- What it does: holds a drone's satellite receiver, with its compass, high above the power leads and under a plastic shell.
- Datum: midway between its two fixing holes on the deck's upper face, x along the line of the holes, z up.
- Deck: 1.9 mm aluminium sheet with 3.4 mm holes at x = ±14, reached from below.
- Receiver: 50 mm round, 14 mm high, 35 g. Its flat base lies level at z = 116, centred on x = -6, y = 37. It has M3 threads, 8 mm deep, at (-16, 0), (16, 0) and (0, 16) from its centre.
- Nothing magnetic may be near the compass, and it must keep its heading when refitted.
- Rotor vibration; dry, up to summer heat.
- 200 drones a year, one each.

The receiver sits 37 mm to one side of the fixing holes, so the mast leans by about 18 degrees. A leaning hollow tube with a plate at each end is awkward to machine but prints in one piece. PA12 is also non-magnetic, and 200 a year need no tool.

The tube is 20 mm across with a 2 mm wall, open at both ends so that loose powder falls out.

The foot is 38 x 22 mm and 11 mm high. Two 2.3 mm pilot holes, 10 mm deep, take 2.9 mm tapping screws from under the deck.

The top plate is 4 mm thick and follows the receiver's three threads, with 5 mm of material round each hole's centre. The three holes match the receiver in one position only, which keeps the compass heading. The screws enter from below, beside the tube. They sit 16 mm from the receiver's centre, so they must be brass, M3 x 10: cold-formed A2 stainless screws can be slightly magnetic. Vibration at the receiver remains to be tested.

The part in build123d (millimetres):

```python
"""Mast. A leaning tube, its foot on z = 0. The brief's datum lies at x = -22, y = -109 here."""

from build123d import *

CLEAR = {3: 3.4, 4: 4.5, 5: 5.5}  # clearance holes, ISO 273
MAST_AT, MAST_H, MAST_D, MAST_WALL, MAST_FOOT, MAST_SCREW, MAST_TOP_T = (-22, -109), 116, 20, 2, (38, 22, 11), 14, 4  # it leans in under the shell, and lifts the compass away from the leads
PUCK_AT = (-28, -72)
PUCK_SCREWS = [(-16, 0), (16, 0), (0, 16)]
STAND_PILOT = 2.3
DOWN = (Align.CENTER, Align.CENTER, Align.MAX)


def facing(origin, z, x=None):
    """A place whose z points along the given way."""
    return Plane(origin=origin, z_dir=z, x_dir=x).location


def bore(places, d, depth):
    """Holes down from the places, in the piece being built."""
    with Locations(*places):
        Cylinder(d / 2, depth, align=DOWN, mode=Mode.SUBTRACT)


def on_level(spots, z, under=False):
    return [facing((x, y, z), (0, 0, -1 if under else 1)) for x, y in spots]


def rounded_outline(corners, radius):
    """The convex outline that passes at a radius round the corners."""
    with BuildSketch() as outline:
        with BuildLine():
            Polyline(*corners, close=True)
        make_face()
        offset(amount=radius)
    return outline.sketch


MAST_SCREWS = [(MAST_AT[0] + s * MAST_SCREW, MAST_AT[1]) for s in (1, -1)]

with BuildPart() as mast:
    with BuildSketch(), Locations(MAST_AT):
        SlotOverall(*MAST_FOOT[:2])
    extrude(amount=MAST_FOOT[2])
    extrude(Pos(*PUCK_AT, MAST_H) * rounded_outline([(0, -MAST_D / 2), *PUCK_SCREWS[1:], PUCK_SCREWS[0]], 5), MAST_TOP_T, dir=(0, 0, -1))
    for d, mode in ((MAST_D, Mode.ADD), (MAST_D - 2 * MAST_WALL, Mode.SUBTRACT)):
        for spot, z in ((MAST_AT, 0), (PUCK_AT, MAST_H)):
            with BuildSketch(Plane.XY.offset(z)), Locations(spot):
                Circle(d / 2)
        loft(mode=mode)
    bore(on_level(MAST_SCREWS, 0, under=True), STAND_PILOT, 10)
    bore([Pos(*PUCK_AT) * p for p in on_level(PUCK_SCREWS, MAST_H)], CLEAR[3], MAST_TOP_T)

result = mast.part
```
